Where a flat lead of three 1.6 mm cores, side by side, leaves a small metal servo case, this part must keep out dust, spare the cores from sharp edges and hold a 10 N pull. The case wall is 1.8 mm thick, with an opening of 6.4 × 3.0 mm and 1 mm corner radii centred on the lead; the opening is split lengthwise 0.55 mm above the lead's centre, so the two case halves close on the part. Inside there is room for 1.2 mm beyond the wall, 10.4 mm wide, from 1.65 mm below to 2.05 mm above the lead's centre. Outside, 6 mm is free. Grease may reach it, and 3,000 are used each year.

Because the case closes from two sides, the grommet can be wider than its opening both inside and out, and needs no pushing through. I mould it in NBR, which stands grease.

The neck fills the 1.8 mm wall and is 3.3 mm high for a 3.0 mm opening, so closing the case squeezes it by 0.3 mm on to the lead. The passage has one 1.4 mm lobe per core, 0.2 mm under size, and grips each core. Inside, a keeper 8.4 mm wide and 1.2 mm thick overlaps the opening by 1 mm on each side and takes the pull. I expect it to hold 15 N, to be tested.

Outside are a short collar, a 1.1 mm flange over the opening and a nose 3.5 mm long. The nose tapers to 5.6 × 2.4 mm, so the lead bends gradually; at its tip 0.5 mm of rubber is left round the passage. In all 5.2 mm stands outside the wall.

The part in FreeCAD (millimetres):

```python
"""Grommet. The origin is the lead's middle, in the case's end face."""

import math

import FreeCAD as App
import Part
from FreeCAD import Vector

LENGTH = 40.5
BAY = 1.8
CORE_D = 1.6
NECK_W, NECK_H, NECK_R = 6.4, 3.0, 1.0
COLLAR_L, FLANGE_T, FLANGE_W, FLANGE_H = 0.6, 1.1, 7.0, 5.4
NOSE_L, NOSE_ROOT, NOSE_TIP = 3.5, (5.9, 3.6), (5.6, 2.4)
KEEPER_T, KEEPER_W, KEEPER_H, KEEPER_RISE = 1.2, 8.4, 3.6, 0.15
PASSAGE_D, PASSAGE_WEB = CORE_D - 0.2, 1.0  # drawn free: it stretches over each core
NECK_SQUEEZE = 0.3  # the neck is drawn free: the cover presses it, and with it the lead, by this much
LEAD_CORES = [("#5b3330 plastic", -1), ("#e8281e plastic", 0), ("#f7902b plastic", 1)]  # ground, supply, signal


def rounded_rectangle(x, width, height, radius, rise=0):
    """A wire across the lead, at x."""
    edges = []
    corners = ((1, -1, -90), (1, 1, 0), (-1, 1, 90), (-1, -1, 180))
    arcs = []
    for side, level, start in corners:
        y = side * (width / 2 - radius)
        z = rise + level * (height / 2 - radius)
        arcs.append([Vector(x, y + radius * math.cos(math.radians(a)), z + radius * math.sin(math.radians(a)))
                     for a in (start, start + 45, start + 90)])
    for i, points in enumerate(arcs):
        edges.append(Part.LineSegment(arcs[i - 1][2], points[0]).toShape())
        edges.append(Part.Arc(*points).toShape())
    return Part.Wire(edges)


def lead_passage():
    """One lobe for each core."""
    left, middle, right = [CORE_D * i for _, i in LEAD_CORES]
    r, web = PASSAGE_D / 2, PASSAGE_WEB / 2
    d = math.sqrt(r ** 2 - web ** 2)  # from a core's middle to where its lobe meets the web

    def point(y, z):
        return Vector(-LENGTH, y, z)

    outline = Part.Wire([
        Part.LineSegment(point(left + d, -web), point(middle - d, -web)).toShape(),
        Part.Arc(point(middle - d, -web), point(middle, -r), point(middle + d, -web)).toShape(),
        Part.LineSegment(point(middle + d, -web), point(right - d, -web)).toShape(),
        Part.Arc(point(right - d, -web), point(right + r, 0), point(right - d, web)).toShape(),
        Part.LineSegment(point(right - d, web), point(middle + d, web)).toShape(),
        Part.Arc(point(middle + d, web), point(middle, r), point(middle - d, web)).toShape(),
        Part.LineSegment(point(middle - d, web), point(left + d, web)).toShape(),
        Part.Arc(point(left + d, web), point(left - r, 0), point(left + d, -web)).toShape(),
    ])
    return Part.Face(outline).extrude(Vector(2 * LENGTH, 0, 0))


flange_x = -COLLAR_L - FLANGE_T
sections = []
for x, length, width, height, radius, rise in ((flange_x, FLANGE_T, FLANGE_W, FLANGE_H, 0.5, 0),
                                               (-COLLAR_L, COLLAR_L, FLANGE_W - 0.2, NECK_H + 0.8, NECK_R, 0),
                                               (0, BAY, NECK_W, NECK_H + NECK_SQUEEZE, NECK_R, 0),
                                               (BAY, KEEPER_T, KEEPER_W, KEEPER_H, 0.5, KEEPER_RISE)):
    profile = Part.Face(rounded_rectangle(x, width, height, radius, rise))
    sections.append(profile.extrude(Vector(length, 0, 0)))
grommet = sections[0].multiFuse(sections[1:]).removeSplitter()

nose = Part.makeLoft([rounded_rectangle(x, *size, NECK_R)
                      for x, size in ((flange_x, NOSE_ROOT), (flange_x - NOSE_L, NOSE_TIP))], True)
grommet = grommet.fuse(nose).cut(lead_passage())

result = grommet
Part.show(result)
```
